- This is the on/off button in the back of a ball-shaped pet robot; it passes a finger's push to a switch on a circuit board inside.
- Datum: the button's axis is z, outward; z = 0 is the inner face of the boss that the button comes through from inside. y is up.
- Boss: bore 5.9 mm, outside 8 mm.
- The ball's surface has a radius of 48.5 mm about y = -11.7, z = -43.
- Switch: plunger tip on the axis at z = -1.85, 1.7 x 1 mm, travel 0.2 mm. Its board has 0.15 mm of play either way along z.
- A 2 mm peg on the shell points inward at y = 8 and ends at z = -4.6. It is there to hold the button and keep it from turning.
- A wall or floor that leans on the ball must not work the switch.
- Handled by people, licked by pets; 30,000 a year.

Silicone bends softly enough to need no spring or hinge, and it is moulded in one piece. The stem is 5.5 mm across at its tip and tapers out to 5.7, which runs free in the 5.9 mm bore. An 8 mm flange behind the boss stops it from coming out.

The face follows the ball and stands 0.3 mm proud. The nub behind the flange is 0.4 mm long and ends 0.45 mm short of the plunger, so a click takes 0.45 + 0.2 = 0.65 mm, or 0.5 to 0.8 mm over the play of the switch's board. A flat surface can only press the face flush. The face slants by 14 degrees, so that is 0.3 / cos 14° = 0.31 mm along z, and the switch stays open wherever its board sits in its play. That leaves at least 0.19 mm for moulding tolerances, and a fingertip has to press the face at most 0.5 mm below flush.

A 0.7 mm nub would let a wall work the switch: with the board 0.15 mm outward, a click would take only 0.2 mm, which is 0.11 mm less than a wall presses.

Because the face is curved, the button must not turn. A thin tail, 2.2 mm wide, leads to an eye with a 1.8 mm hole that stretches over the 2 mm peg. The face's edge is rounded to 0.4 mm.

The part in CadQuery (millimetres):

```python
"""Power button."""

import math
import cadquery as cq

BALL_R = 48.5
PIN_DRAFT = 1  # on bosses and core pins
BUTTON_D, BUTTON_Y, BUTTON_Z, BUTTON_TAIL, BUTTON_PEG = 5.6, 11.7, 43, 8, 2  # on the switch's axis
BUTTON_PROUD = 0.3  # how far the face stands out of the ball


def lean(height, draft):
    return height * math.tan(math.radians(draft))


def post(d, height):
    """A drafted boss or core pin that rises from the origin and is d across at its tip."""
    return cq.Workplane(obj=cq.Solid.makeCone(d / 2 + lean(height, PIN_DRAFT), d / 2, height))


def ball(radius):
    """A sphere with its seam on the side away from the button's face."""
    return cq.Workplane("XY").sphere(radius).rotate((0, 0, 0), (0, 1, 0), 90)


def make_power_button():  # z = 0 is the face of its flange
    """Its face follows the ball. Its tail is pushed over a peg in the shell, which holds and clocks it."""
    button = (
        post(BUTTON_D - 0.1, 5.6)
        .intersect(ball(BALL_R + BUTTON_PROUD).translate((0, -BUTTON_Y, -BUTTON_Z)))
        .faces("%SPHERE")
        .edges()
        .fillet(0.4)
    )
    flange = cq.Workplane("XY").circle(BUTTON_D / 2 + 1.2).extrude(-1)
    eye = BUTTON_PEG / 2 + 1
    tail = (
        cq.Workplane("YZ")
        .polyline([(3, -0.4), (4.4, -0.4), (BUTTON_TAIL - eye + 0.4, -2.2), (BUTTON_TAIL - eye + 0.4, -3), (4.2, -1), (3, -1)])
        .close()
        .extrude(1.1, both=True)
    )
    ring = (
        cq.Workplane("XY", origin=(0, BUTTON_TAIL, -4.2))
        .circle(eye)
        .circle((BUTTON_PEG - 0.2) / 2)
        .extrude(2)
    )
    # stands 0.45 off the switch, which travels 0.2; a wall presses the face in by 0.31
    pad = cq.Workplane("XY", origin=(0, 0, -1)).circle(1.6).extrude(-0.4)
    return button.union(flange).union(tail).union(ring).union(pad)


result = make_power_button()
```
